This circuit board steers a palm-sized quadcopter and ties its four motors together. Positions: mm from the body's centre.

- Motor cans, 6 across, at 26 on the diagonals, each in a round pod 9.1 wide inside. The board holds them during assembly and feeds each 0.85 A.
- A lamp must sit outboard of each motor, behind a window 4.6 wide whose bar starts 5.7 from the motor's axis.
- The body's inner waist: 11.0 to the sides, 12.6 behind, with a gap 6.5 wide in the rear wall.
- Shell screws, 1.2 thick, pass at 17.8 on the diagonals; bosses clamp the board there.
- Camera, 6 wide, back face 10.45 ahead; its ribbon drops 0.55 behind that.
- Battery socket: two 0.8 legs, 2.0 apart, 11.5 behind.
- Switch: 0.8 pegs 9.13 to the right, at 1.9 ahead and 1.1 behind.
- Antenna: 0.5 wire, 8.6 left, 2.2 behind.

The whole craft may weigh 25 g. Build: 100,000 a year.

One X-shaped FR4 board reaches all four motors, so no separate frame or wiring loom is needed. It is etched and assembled in a panel, then cut out.

Thickness is 0.8 mm. The outline covers about 820 mm², which weighs 1.2 g; 1.6 mm would double that, in a craft limited to 25 g.

Each arm is 4.6 mm wide and ends in a ring with a 6.1 mm hole, in which the can is glued. The ring's 8.5 mm outside clears the pod by 0.3 mm all round. A tab 3 mm wide runs on to 5.4 mm from the motor's axis and puts the lamp at its window.

The sides curve in to 10.75 mm from the centre, 0.25 mm short of the wall. A notch 7 mm wide in front lets the camera and its ribbon pass, and a 6 mm tail at the rear carries the battery socket. Holes of 1.4 mm clear the screws; smaller ones take the socket's legs, the switch's pegs and the antenna.

CAD program (CadQuery, mm):

```python
"""Flight board. X-shaped, with a motor ring and a lamp tab at each tip."""

import math
import cadquery as cq

ARM = 26  # from the middle to a motor's axis
WALL = 0.9
MOTOR_D = 6
NOSE_Y = -13.9
CAMERA_W = 6
CAMERA_T = 2.5
CAMERA_Y = NOSE_Y + WALL + 0.05
CAMERA_BACK = CAMERA_Y + CAMERA_T
SCREW_AT = 17.8
CLEAR_D = 1.4
BOARD_T = 0.8
BOARD_X, BOARD_Y, BOARD_ARM_W, BOARD_ROOT = 10.75, 11.9, 4.6, 20
BOARD_RING_R, BOARD_HOLE_D, TAB_W, TAB_R = 4.25, MOTOR_D + 0.1, 3, 5.4  # the motors are glued in the rings
NOTCH_W, NOTCH_Y = CAMERA_W + 1, CAMERA_BACK + 0.85  # for the camera, with its ribbon behind it
TAIL_W, TAIL_Y = 6, 13.4  # carries the battery socket
ANTENNA_HOLE_D = 0.6
ANTENNA_AT = (8.6, 2.2)
SWITCH_AT = (-8.8, -0.4)
SWITCH_PEG_D = 0.9
SWITCH_PEGS = [(-0.33, -1.5), (-0.33, 1.5)]
PIN_PITCH = 2
LEG_Y = 11.5
LEG_HOLE_D = 1


def on_arms(radius):
    """Four places on the arms, each with its x pointing outward."""
    return cq.Workplane("XY").polarArray(radius, 45, 360, 4)


long, short = ((BOARD_ROOT + way * BOARD_ARM_W / 2) / math.sqrt(2) for way in (1, -1))
board = (
    cq.Workplane("XY")
    .moveTo(long, -short)
    .threePointArc((BOARD_X, 0), (long, short))
    .lineTo(short, long)
    .threePointArc((0, BOARD_Y), (-short, long))
    .lineTo(-long, short)
    .threePointArc((-BOARD_X, 0), (-long, -short))
    .lineTo(-short, -long)
    .threePointArc((0, -BOARD_Y), (short, -long))
    .close()
    .extrude(BOARD_T)
    .union(on_arms((BOARD_ROOT + ARM) / 2).rect(ARM - BOARD_ROOT, BOARD_ARM_W).extrude(BOARD_T))
    .union(on_arms(ARM).circle(BOARD_RING_R).extrude(BOARD_T))
    .union(on_arms(ARM + TAB_R / 2).rect(TAB_R, TAB_W).extrude(BOARD_T))
    .cut(cq.Workplane("XY").center(0, NOTCH_Y - 2).rect(NOTCH_W, 4).extrude(BOARD_T))
    .union(cq.Workplane("XY").center(0, TAIL_Y / 2).rect(TAIL_W, TAIL_Y).extrude(BOARD_T))
)
board = (
    board.edges("|Z")
    .filter(
        lambda e: math.hypot(e.Center().x, e.Center().y) > ARM - BOARD_RING_R
        or abs(e.Center().x) < NOTCH_W
    )
    .fillet(0.5)
)

switch_pegs = [(SWITCH_AT[0] + x, SWITCH_AT[1] + y) for x, y in SWITCH_PEGS]
legs = [(-PIN_PITCH / 2, LEG_Y), (PIN_PITCH / 2, LEG_Y)]
result = (
    board.cut(on_arms(ARM).circle(BOARD_HOLE_D / 2).extrude(BOARD_T))
    .cut(on_arms(SCREW_AT).circle(CLEAR_D / 2).extrude(BOARD_T))
    .cut(cq.Workplane("XY").pushPoints(switch_pegs).circle(SWITCH_PEG_D / 2).extrude(BOARD_T))
    .cut(cq.Workplane("XY").pushPoints([ANTENNA_AT]).circle(ANTENNA_HOLE_D / 2).extrude(BOARD_T))
    .cut(cq.Workplane("XY").pushPoints(legs).circle(LEG_HOLE_D / 2).extrude(BOARD_T))
)
```
